A drone's wings slide on to two spars, and something fixed in the body must reach into each wing so that one M4 bolt from above can stop it sliding off, even when a 10 g landing pulls outward with 39 N. Measured from the centreline, the body's foam wall runs from 90 to 202 mm, the two root ribs fill 202 to 208 mm, with a window 31 mm wide in the wing's rib, and the bolt stands at 247 mm; a lock plate in the wing lies directly on top of this part. The bolt's tee nut has a 15 mm flange, four prongs and a barrel 5.3 mm across and 5.9 mm long, and goes in from below. Plan for 3,000 a year.

The nut's barrel is 5.9 mm long, so 6 mm plywood just hides it and leaves the top flat for the lock plate. The outline is laser-cut, 30 mm wide and 137 mm long. It gives 77 mm of glued length in the body wall and ends 15 mm beyond the bolt.

The nut's hole has four slits that key its prongs. Across them 15 mm of width remains, so 39 N / (15 x 6) is only 0.4 MPa. A 50 x 12 mm slot lies in the glued part.

Fitting a wing is done by feel, so the tip leads itself in. The outer corners are cut back 5 mm to find the rib's window, and a 2 mm bevel along the upper edge, made on a router, slips under the lock plate.

The model, in CadQuery:

```python
"""Tongue. The origin lies on the bolt's axis, 247 mm from the drone's centreline, at the underside; x runs outward, z up."""

import cadquery as cq

THICK_PLY = 6
BOLT_X = 247
TONGUE_W = 30
TONGUE_IN = 125
TONGUE_OUT = 262
TONGUE_BEVEL = 2
BLIND_NUTS = {3: (10, 0.8, 4, 2.8, 2.2), 4: (15, 1.1, 5.3, 5.9, 4.5)}  # thread: flange, its thickness, barrel, its length, prongs


def nut_hole(m):
    """The hole for a blind nut's barrel, with four slits that key its prongs."""
    flange, t, barrel = BLIND_NUTS[m][:3]
    hole = cq.Sketch().circle(barrel / 2 + 0.1)
    for turn in (0, 90):
        hole = hole.rect(flange - 0.2, t + 0.1, angle=turn)
    return hole.clean()


def tongue_blank():
    return (
        cq.Workplane("XY")
        .center((TONGUE_IN + TONGUE_OUT) / 2 - BOLT_X, 0)
        .rect(TONGUE_OUT - TONGUE_IN, TONGUE_W)
        .extrude(THICK_PLY)
        .edges("|Z and >X")
        .chamfer(5)  # leads into the wing rib
        .faces(">Z")
        .workplane(origin=(0, 0, 0))
        .placeSketch(nut_hole(4))
        .cutThruAll()
        .faces(">Z")
        .workplane(origin=(TONGUE_IN + 36 - BOLT_X, 0, 0))
        .slot2D(50, 12)
        .cutThruAll()
    )


tip = TONGUE_OUT - BOLT_X
bevel = (
    cq.Workplane("XZ")
    .polyline([(tip - TONGUE_BEVEL, THICK_PLY), (tip, THICK_PLY - TONGUE_BEVEL), (tip, THICK_PLY)])
    .close()
    .extrude(TONGUE_W, both=True)
)
result = tongue_blank().cut(bevel)  # leads under the lock plate
```
